The tip of a 20 mm thick suspension arm presses down on a round polyurethane cushion, 40 mm across, and needs a foot to spread its force. The force is 1.1 kN in normal running and 4 kN at worst. As the suspension moves, the tip shifts along the arm relative to the cushion's base, by up to 8 mm at the end of travel; the cushion can take part of this in shear. The cushion's top is 167 mm above the floor, and the arm stands centred over it. Each robot has two such feet, 400 a year.

The arm's edge alone would cover only the middle 20 mm of the cushion and cut into it. A flat plate of 44 × 50 mm covers the whole 40 mm circle, with 2 mm over at each side and 5 mm at each end, where the tip shifts. The cushion shears first, and slides under the plate only once friction gives way. If shear takes 3 of the 8 mm, the circle stays covered; if it takes less, the cushion's rim passes the plate's end by up to 3 mm at the end of travel.

At 4 kN the pressure is 4000 / 1257 = 3.2 MPa. The loaded part overhangs the arm by 10 mm, so 8 mm of S235 bends at only about 15 MPa.

It is laser cut from the same 8 mm plate as much of the frame and welded under the arm. The corners have a 4 mm radius.

The model, in CadQuery:

```python
"""Arm shoe. x across the arm, y along it; the origin is the middle of the underside, which lies on the cushion, 167 mm above the floor."""

import cadquery as cq

PLATE_T = 8
SHOE_SIZE = (44, 50)

result = cq.Workplane("XY").rect(*SHOE_SIZE).extrude(PLATE_T).edges("|Z").fillet(4)
```
